- Joins the plus pole of one AA cell to the minus pole of its neighbour, at the end of a toy's battery bay.
- Datum: the bay's floor, midway between the two cells. Cell axes lie 7.5 mm to each side and 7.2 mm above the floor.
- The floor is 2 mm thick ABS. Under each cell axis it has a slot 3.91 × 0.34 mm, right through, 0.1 mm off the end wall.
- At the plus pole two ribs, at least 6.25 mm apart and 10.6 mm high, stand in front of the end wall. The contact lies between them and must cross to the other cell above them.
- A 5 mm coil spring is soldered on at the minus pole.
- The closed door lies 15.2 mm above the floor.
- Carries 2 A; must not corrode in a damp cupboard.
- It goes in by hand, without tools or glue.
- 300,000 a year.

At 300,000 a year a flat blank from one die is the cheapest answer, so nothing is bent. It is 0.3 mm spring steel, stamped and nickel plated against corrosion and for soldering.

Two legs, 6 mm wide, stand 15 mm apart, and the one at the plus pole lies between the ribs. A 3.4 mm strap joins them from 11.2 mm up, 0.6 mm above the ribs' tops. The plate ends at 14.6 mm, 0.6 mm under the door. The strap's 1 mm² loses only a few millivolts at 2 A.

Each leg ends in a 4 mm tang, 5 mm long. Its barbs make it 4.4 mm wide just below the floor's surface, against a 3.91 mm slot, so they bite into the ABS and a push of the thumb fixes the contact. The tangs' ends are rounded to find the slots.

The model, in build123d:

```python
"""Bridge contact."""

import math
from build123d import *

CELL_PITCH = 15
CONTACT_T, CONTACT_W, CONTACT_H, STRAP_H, TANG_W, TANG_L, TANG_BARB = 0.3, 6, 14.6, 3.4, 4, 5, 0.2


def outline(corners, grow=0.0):
    """A closed outline through corners (x, y) or (x, y, radius), moved outward by grow."""
    points = [Vector(c[0], c[1]) for c in corners]
    turning = math.copysign(1, sum(a.cross(b).Z for a, b in zip(points, points[1:] + points[:1])))
    marks = []
    for k, corner in enumerate(corners):
        u, v = (points[k] - points[k - 1]).normalized(), (points[(k + 1) % len(points)] - points[k]).normalized()
        tip = points[k] + Vector(u.Y + v.Y, -u.X - v.X) * (turning * grow / (1 + u.dot(v)))
        bend = math.atan2(u.cross(v).Z, u.dot(v))
        r = max(corner[2] + grow * turning * math.copysign(1, bend), 0.2) if corner[2:] and corner[2] else 0
        lead = r * abs(math.tan(bend / 2))
        marks.append((tip - u * lead, tip + (v - u).normalized() * (r / math.cos(bend / 2) - r), tip + v * lead) if r else (tip,))
    edges = []
    for mark, following in zip(marks, marks[1:] + marks[:1]):
        edges += [Edge.make_three_point_arc(*mark)] if len(mark) > 1 else []
        edges.append(Edge.make_line(mark[-1], following[0]))
    return Wire(edges)


def contact_outline(count):
    """A leg for each cell, joined along the top. Below y = 0 each has a tang, whose barbs bite into a slot of the bay's floor."""
    half, tang, mid = CONTACT_W / 2, TANG_W / 2, (count - 1) * CELL_PITCH / 2
    side = [(tang, -TANG_L, 1), (tang, -1.7), (tang + TANG_BARB, -0.7), (tang, -0.7), (tang, 0), (half, 0, 0.3)]
    inner = [(mid - half, CONTACT_H - STRAP_H, 0.5), *((mid - x, *rest) for x, *rest in side[::-1])] * (count > 1)
    right = [*inner, *((mid + x, *rest) for x, *rest in side), (mid + half, CONTACT_H, 1)]
    return [*right, *((-x, *rest) for x, *rest in right[::-1])]


count = 2

with BuildPart() as piece:
    with BuildSketch():
        add(Face(outline(contact_outline(count))))
    extrude(amount=CONTACT_T)

result = piece.part
```
